- Holds a pair of ball bearings in the moving platform of a picking robot, from below.
- Datum: spindle axis and the platform's underside.
- Bearings: 26 mm outside. The lower outer ring's face lies 1.0 mm above the underside; the inner ring is 19.9 mm across.
- The recess for the retainer is 39.4 mm across and 1.3 mm deep, with three M2 threads on a 32.6 mm circle at 90, 210 and 330 degrees.
- A 19.4 mm spindle neck turns inside. Its 24.6 mm flange turns 0.6 mm below the underside.
- Load: 100 N downward, reversing many times a minute.
- Every gram counts at 10 g.
- 300 a year.

The gap above the turning flange is only 0.6 mm, so the retainer has to lie flush. That makes it a plate 1 mm thick. It is laser cut from stainless 304 and tumbled, and needs no coating.

The recess is 0.3 mm deeper than the plate is thick. The plate therefore bears on the bearing before it meets the platform, and the screws really clamp the outer rings.

Its bore is 23 mm. It covers 1.5 mm of the outer ring all round, stays 1.5 mm clear of the inner ring and 1.8 mm clear of the spindle's neck. Outside it is 39 mm across, which drops into the recess with 0.2 mm round it.

Three 2.4 mm holes take the M2 screws. Each carries about 33 N of the 100 N, beside its own clamping force.

The part in CadQuery (millimetres):

```python
"""Bearing retainer."""

from math import cos, radians, sin
import cadquery as cq

BEARINGS = [90, 210, 330]
PLATFORM_T = 7
RETAINER_D, RETAINER_SCREW_R = 39, 16.3
SPINDLE_BEARING, SPINDLE_BEARING_H = (17, 26, 5), -2.5
THREADS = {2: (0.4, 2.4, 3.8, 1.5), 2.5: (0.45, 2.9, 4.5, 2), 3: (0.5, 3.4, 5.5, 2.5), 4: (0.7, 4.5, 7, 3), 5: (0.8, 5.5, 8.5, 4), 6: (1, 6.6, 10, 5), 8: (1.25, 9, 13, 6)}


def polar(r, angle):
    return (r * cos(radians(angle)), r * sin(radians(angle)))


def make_bearing_retainer():
    return (
        cq.Workplane("XY")
        .circle(RETAINER_D / 2)
        .circle(SPINDLE_BEARING[1] / 2 - 1.5)
        .pushPoints([polar(RETAINER_SCREW_R, a) for a in BEARINGS])
        .circle(THREADS[2][1] / 2)
        .extrude(PLATFORM_T / 2 + SPINDLE_BEARING_H)
    )


result = make_bearing_retainer()
```
